We need a small air junction at each front foot of a benchtop sampling module. It takes air from one pipe and shares it between two hoses. It also sits between the foot bracket and the base plate, so it carries the foot's load: up to 100 N.

Datum: middle of the block's front face, z from the bench, y rearward. The bracket lies on y = 0, with 4.5 mm holes at x ±15, z 12 and z 39, and a 12 mm wide slot round two M5 hose elbows at z 20 and z 34. The base plate's edge is at y = 20, from z 35 to 43, with M4 threads at x ±15, z 39. The pipe arrives from behind at z 49: a 7.92 mm spigot, 6 mm long, with an O-ring. Keep within 50 mm of width and between z 3 and z 58. Air is 4.8 bar, dry. 40 a year.

One solid block can be both the spacer and the air junction, so I mill it from 6061-T6 bar, 44 × 20 × 50 mm, and anodise it. The 20 mm depth fills the gap between bracket and base.

A single 4.2 mm gallery rises from the underside at y = 8.5 and meets all three connections. Its open end takes an M5 plug. The two elbow ports are drilled straight back into it, and a 3.5 mm hole joins it to the pipe's 8 mm socket. That socket is 7 mm deep for the 6 mm spigot, with a lead-in for the O-ring. The top at z 55 leaves 2 mm of wall over it, or 1.5 mm at the lead-in.

At z 39 two 4.5 mm holes run right through, so long screws clamp bracket and block to the base together. At z 12 the base is out of reach, so the block has its own M4 threads there. The screw holes lie over 10 mm from the gallery.

The model, in CadQuery:

```python
"""Foot block. Shares the pipe's air between the two hose elbows"""

import math
import cadquery as cq

SIDES = (-1, 1)
PITCH = {2.5: 0.45, 3: 0.5, 4: 0.7, 5: 0.8, 6: 1.0, 6.35: 0.907, 8: 1.25, 14: 1.0}  # 6.35 is 1/4-28 UNF; 14 is fine
CORE = {3: 2.5, 4: 3.3, 5: 4.2, 6: 5.0, 6.35: 5.5, 8: 6.8, 14: 13}
CLEAR = {2.5: 2.9, 3: 3.4, 4: 4.5}
DRILL_POINT = 118
BASE_T, BASE_TOP = 8, 43
BASE_MID = BASE_TOP - BASE_T / 2
FOOT_H = 55
FOOT_BLOCK_W, FOOT_BLOCK_D, FOOT_BLOCK_Z = 44, 20, 5
FOOT_SCREW_X = 15
FOOT_LOW_SCREW_Z = 12
FOOT_PORT_Z = (20, 34)
FOOT_GALLERY_Y = 8.5
PIPE_BORE = 3.5
PIPE_Z = 49
PIPE_SOCKET = 8
PIPE_SPIGOT = 6
PORT_DEPTH = 5.5
CONE = math.tan(math.radians(90 - DRILL_POINT / 2))


def turned(places, *outline):
    """A round piece at each place, from its half section as (diameter, z)."""
    piece = (
        cq.Workplane("XZ")
        .polyline([(d / 2, z) for d, z in outline])
        .close()
        .revolve(360, (0, 0, 0), (0, 1, 0))
        .val()
    )
    return places.eachpoint(lambda loc: piece.moved(loc), True)


def drilled(places, d, depth):
    """A blind hole that ends in the drill's point."""
    return turned(places, (0, 0), (0, -depth - d / 2 * CONE), (d, -depth), (d, 0))


def bored(places, d, depth):
    """A hole with a flat floor."""
    return places.circle(d / 2).extrude(-depth)


def lead_in(places, d, size):
    return turned(places, (0, 0), (0, -size - 0.1), (d - 0.2, -size - 0.1), (d + 2 * size, 0))


gallery = cq.Workplane(cq.Plane((0, FOOT_GALLERY_Y, FOOT_BLOCK_Z), (1, 0, 0), (0, 0, -1)))
ports = cq.Workplane("XZ").pushPoints([(0, z) for z in FOOT_PORT_Z])
pipe = cq.Workplane("ZX", origin=(0, FOOT_BLOCK_D, PIPE_Z))
base_screws = cq.Workplane("XZ").pushPoints([(s * FOOT_SCREW_X, BASE_MID) for s in SIDES])
low_screws = cq.Workplane("XZ").pushPoints([(s * FOOT_SCREW_X, FOOT_LOW_SCREW_Z) for s in SIDES])

result = (
    cq.Workplane("XY", origin=(0, 0, FOOT_BLOCK_Z))
    .box(FOOT_BLOCK_W, FOOT_BLOCK_D, FOOT_H - FOOT_BLOCK_Z, centered=(True, False, False))
    .cut(drilled(gallery, CORE[5], PIPE_Z - FOOT_BLOCK_Z + 1))
    .cut(bored(gallery, 5, 6.5))
    .cut(drilled(ports, CORE[5], FOOT_GALLERY_Y))
    .cut(bored(ports, 5, PORT_DEPTH))
    .cut(drilled(pipe, PIPE_SOCKET, PIPE_SPIGOT + 1))
    .cut(lead_in(pipe, PIPE_SOCKET, 0.5))
    .cut(drilled(pipe, PIPE_BORE, FOOT_BLOCK_D - FOOT_GALLERY_Y))
    .cut(bored(base_screws, CLEAR[4], FOOT_BLOCK_D))
    # a blind thread, drilled two and a half pitches deeper
    .cut(drilled(low_screws, CORE[4], 8.5 + 2.5 * PITCH[4]))
    .cut(bored(low_screws, 4, 8.5))
)
```
